A hoist frame hangs under a booth ceiling on four short links, so four are needed a year. Each joins the top of a frame rail, which is 80 mm wide, to the underside of a ceiling plate 200 mm square and 248 above it, whose bolts stand on a 144 square about the link's axis. The worst link is pulled down with 22 kN, and a swinging load can add a tenth of that sideways in any direction; the air holds paint mist and solvent.

Tension alone would need very little steel: 22 kN on the 1,435 mm² of an 80 × 80 × 5 tube is 15 MPa. The sideways pull is what rules out a rod or a flat. Taken as a cantilever it gives 2.2 kN × 0.248 m = 0.55 kNm, another 17 MPa in this tube, and the same in both directions because it is square.

The 80 width matches the rail, so the two side walls stand over the rail's own. It also leaves 32 from each tube face to the bolts' centre lines in the ceiling plate, for a socket.

The piece is S355, sawn square to 248 and welded round both ends, which closes the inside to solvent. The rail's top corners are rounded to 10, so under the two side walls the square end leaves a gap, 1.3 at their inside and 10 at their outside. Along these two the weld is a groove, filled flush with the rail's sides; a fillet would not do. All four are the same length, so the frame hangs level if the ceiling is.

The part in FreeCAD (millimetres):

```python
"""Dropper: the link between rail and ceiling plate, drawn lying along X; its end at X = 0 stands on the rail."""

import FreeCAD as App
import Part
from FreeCAD import Vector

DEEP_TUBE, SQUARE_TUBE = (80, 160, 5), (80, 80, 5)
PLATE_T = 12
HOIST_Z = 8300
CEILING_Z = 8720
RAIL_TOP = HOIST_Z + DEEP_TUBE[1]
DROPPER_L = CEILING_Z - PLATE_T - RAIL_TOP


def rounded_bar(w, h, radius, length):
    """A solid bar along X from X = 0, its long edges rounded."""
    bar = Part.makeBox(length, w, h, Vector(0, -w / 2, -h / 2))
    long_edges = [e for e in bar.Edges if e.BoundBox.XLength > length / 2]
    return bar.makeFillet(radius, long_edges)


def hollow(w, h, wall, length):
    """A rectangular hollow section about the X axis."""
    outer = rounded_bar(w, h, 2 * wall, length)
    inner = rounded_bar(w - 2 * wall, h - 2 * wall, wall, length)
    return outer.cut(inner)


dropper = hollow(*SQUARE_TUBE, DROPPER_L)

result = dropper
Part.show(result)
```
